A track roller on a small snow vehicle must be held 18 mm out from the hull's side, and this part fills the first 16 mm; a 0.5 mm washer and a 1.5 mm spacer fill the rest. The hull offers a round recess 6.6 mm across and 1.7 mm deep with an M3 screw through its centre; at the far end a 7 mm washer bears on the part, and the same screw goes on to carry the roller. The track passes 8.25 mm above the screw's axis, the load is under 1 N plus the screw's clamping force of about 300 N, and everything gets wet. Forty are needed a year.

Nearly all the load is the screw's own squeeze, so a plain column does the job. It is 9 mm across with a 3.4 mm hole. The least area, 25 mm² under the washer, sees 300 / 25 = 12 MPa, low enough for PETG. A metal tube would add a turned part for no gain.

A pilot 6.4 mm across and 1.5 mm long centres the post in the hull's recess. It stops short of the recess's floor, so the shoulder round it seats on the wall and keeps the post square.

The post is printed solid and upright, with the pilot on top: clamping then presses the layers together. Its top stays 3.75 mm below the track, which leaves room for sag and packed snow.

The part in FreeCAD (millimetres):

```python
"""Roller post. z = 0 lies on the hull."""

import FreeCAD as App
import Part
from FreeCAD import Vector

M3_CLEAR = 3.4
LEAD_IN = 0.4
HALF_W = 56
POST_D = 9
PILOT_D = 6.4
PILOT_L = 1.5
ARM_Y = 72


def bore(part, place, d, depth, mouth=LEAD_IN):
    """Cuts a flat-bottomed hole with a lead-in, down from a place."""
    hole = Part.makeCylinder(d / 2, depth - mouth, place - Vector(0, 0, depth))
    lead_in = Part.makeCone(d / 2, d / 2 + mouth, mouth, place - Vector(0, 0, mouth))
    return part.cut(hole.fuse(lead_in))


r, pilot, top = POST_D / 2, PILOT_D / 2, ARM_Y - HALF_W
post = Part.makeCone(pilot - LEAD_IN, pilot, LEAD_IN, Vector(0, 0, -PILOT_L)).multiFuse([
    Part.makeCylinder(pilot, PILOT_L - LEAD_IN, Vector(0, 0, LEAD_IN - PILOT_L)),
    Part.makeCylinder(r, top - LEAD_IN),
    Part.makeCone(r, r - LEAD_IN, LEAD_IN, Vector(0, 0, top - LEAD_IN)),
]).removeSplitter()
post = bore(post, Vector(0, 0, top), M3_CLEAR, top + PILOT_L)

result = post.removeSplitter()
Part.show(result)
```
